This part joins a robot arm to its shaft and lets the arm rock slightly to grip. y runs along the arm from the shaft's axis; z outwards from the robot's cover.

- Shaft: 15 mm, end face at z 9.2; M3 threads at x ±4.5, 3 mm dowels at y ±4.5.
- Round the shaft stands a fixed pulley with its belt, 27 mm across, up to z 9. The belt leaves along +y at x ±13, z 4.9 to 8.9.
- Two fixed screws at y ±18.5, below the hub, must be reached with a key.
- The arm rocks on a 5 mm cross pin at y -56, z 8.
- The arm's 6 mm eccentric, 0.65 mm throw, lies at y 44.2 to 48.2, z 8.65 when open. It must stop after half a turn.
- A 4 mm stop pin goes at y -26.

Gripping loads: 67 N outwards at the eccentric, 41 N inwards at the pin. Room: from z 0 to the arm, whose underside lies at z 9.4 within 48.5 mm of the axis; a window in the arm, cut to suit the hub's raised part, is open up to a cover at z 14.3. Gripping brings the arm 1.3 mm inwards at the eccentric. 120 a year.

The hub has to reach over the pulley to the shaft's end, so it is a cap: a disc of 47 mm radius with a 32 mm bore, closed by a web 3.4 mm thick at z 9.2. Two lanes let the belt out.

A raised middle, up to z 12.6, runs from the cross pin to the eccentric. Its weakest spot is the 0.92 mm wall outside the eccentric's slot, 0.82 mm of it metal under the hard coat on both faces: 67 x 7.8 / 8 on 0.56 mm³ gives 117 MPa, some two fifths of yield.

Dowels centre and key the hub on the shaft; two M3 button-head screws clamp it, as a cap head would reach z 14.7 and strike the arm's cover. Holes of 3.2 mm at y ±18.5 admit the key.

The eccentric works in a slot 6.06 mm high, so it rocks the arm with little play. The slot's near end lies 3 mm from the middle and touches the eccentric at both dead centres, which gives the half turn without another part.

It is milled from 6061, which suits the many levels. Pin and eccentric rub in it, so it is hard anodised. The sizes drawn are those after coating: a 0.05 mm coat narrows a bore or slot by 0.05 mm, so the cross pin's bore is cut to 5.09 mm and the slot to 6.11 mm, and the holes for the dowels and the stop pin are masked.

CAD program (FreeCAD, mm):

```python
"""Hub."""

import math
import FreeCAD as App
import Part
from FreeCAD import Vector

FLANGE_SCREW = 18.5
STOP_R = 26
HUB_R = 47
RIDGE = 14.3
HUB_IN, HUB_OUT, HUB_FLOOR, HUB_TOP, HUB_SCREW_X = 1, 7.5, 9.2, 12.6, 4.5
LANE = (9.5, 14.3)
ROCKER_Y = -56
ROCKER_Z = 8
CAM_Y = 44.2
CAM_D = 6
THROW = 0.65
GRIP_Z = RIDGE - 5
CAM_L = 4
CAM_SLOT = [GRIP_Z - THROW + s * (CAM_D / 2 + 0.03) for s in (-1, 1)]
CLEAR = {2.5: 2.9, 3: 3.4, 4: 4.5, 5: 5.5, 6: 6.6}
CAP = {2: 3.8, 2.5: 4.5, 3: 5.5, 4: 7, 5: 8.5, 6: 10}


def mirrored(*half):
    return [*half, *[(-x, *rest) for x, *rest in reversed(half) if x]]


def polygon(corners):
    """An outline with square corners; the third number rounds that corner."""
    edges = []
    before = corners[-1:] + corners[:-1]
    after = corners[1:] + corners[:1]
    for (x0, y0, _), (x, y, r), (x1, y1, r1) in zip(before, corners, after):
        p, q = Vector(x, y, HUB_IN), Vector(x1, y1, HUB_IN)
        u = (Vector(x0, y0, HUB_IN) - p).normalize()
        v = (q - p).normalize()
        middle = p + (u + v) * (r * (1 - math.sqrt(0.5)))
        edges.append(Part.Arc(p + u * r, middle, p + v * r).toShape())
        edges.append(Part.LineSegment(p + v * r, q - v * r1).toShape())
    return Part.Face(Part.Wire(edges))


def drill(x, y, top, d, depth):
    return Part.makeCylinder(d / 2, depth, Vector(x, y, top - depth))


def counterbore(x, y, seat, d, depth, sunk):
    """For a button-head screw whose head seats at the given height."""
    return [drill(x, y, seat, CLEAR[d], depth), drill(x, y, seat + sunk, CAP[d] + 1, sunk)]


def hub_key():
    """The raised part of the hub, which lies in the arm's window."""
    return polygon(mirrored((12, ROCKER_Y - 4.6, 3.2), (12, -22, 3.2), (20, -22, 3.2), (20, 22, 3.2),
                            (LANE[0] - 0.5, 22, 3.2), (LANE[0] - 0.5, CAM_Y + CAM_L, 2.2)))


key = hub_key()
plan = Part.makeCylinder(HUB_R, HUB_OUT - HUB_IN, Vector(0, 0, HUB_IN))
plan = plan.fuse(key.extrude(Vector(0, 0, HUB_OUT - HUB_IN))).removeSplitter()
corners = [e for e in plan.Edges
           if e.CenterOfMass.y < 0 and abs(e.CenterOfMass.x) < 13
           and abs(math.hypot(e.CenterOfMass.x, e.CenterOfMass.y) - HUB_R) < 0.01]
plan = plan.makeFillet(2.2, corners)
hub = plan.fuse(key.extrude(Vector(0, 0, HUB_TOP - HUB_IN))).removeSplitter()

cuts = [Part.makeCylinder(16, HUB_FLOOR - HUB_IN, Vector(0, 0, HUB_IN))]
lane_w = LANE[1] + 0.2 - (LANE[0] - 0.5)
for x in (LANE[0] - 0.5, -LANE[1] - 0.2):
    cuts.append(Part.makeBox(lane_w, HUB_R + 5, HUB_FLOOR - HUB_IN, Vector(x, 0, HUB_IN)))

# its near end stops the cam at both dead centres
cam_slot = Part.makeBox(CAM_D / 2 + 4.8, CAM_L + 1, CAM_SLOT[1] - CAM_SLOT[0], Vector(-4.8, CAM_Y - 1, CAM_SLOT[0]))
cuts.append(cam_slot.makeFillet(2.6, [e for e in cam_slot.Edges if e.BoundBox.YLength > 1]))

for s in (1, -1):
    cuts += counterbore(s * HUB_SCREW_X, 0, HUB_TOP - 0.9, 3, 5, 1)
for s in (1, -1):
    cuts.append(drill(0, s * HUB_SCREW_X, HUB_TOP, 3.01, HUB_TOP - HUB_FLOOR))  # dowels centre and key it
for s in (1, -1):
    cuts.append(drill(0, s * FLANGE_SCREW, HUB_TOP, 3.2, HUB_TOP))  # for the key to the two fixed screws below the hub
cuts.append(drill(0, -STOP_R, HUB_TOP, 3.98, HUB_TOP - HUB_IN))  # stop pin
cuts.append(Part.makeCylinder(5.04 / 2, 24, Vector(-12, ROCKER_Y, ROCKER_Z), Vector(1, 0, 0)))

for tool in cuts:
    hub = hub.cut(tool)

result = hub.removeSplitter()
Part.show(result)
```
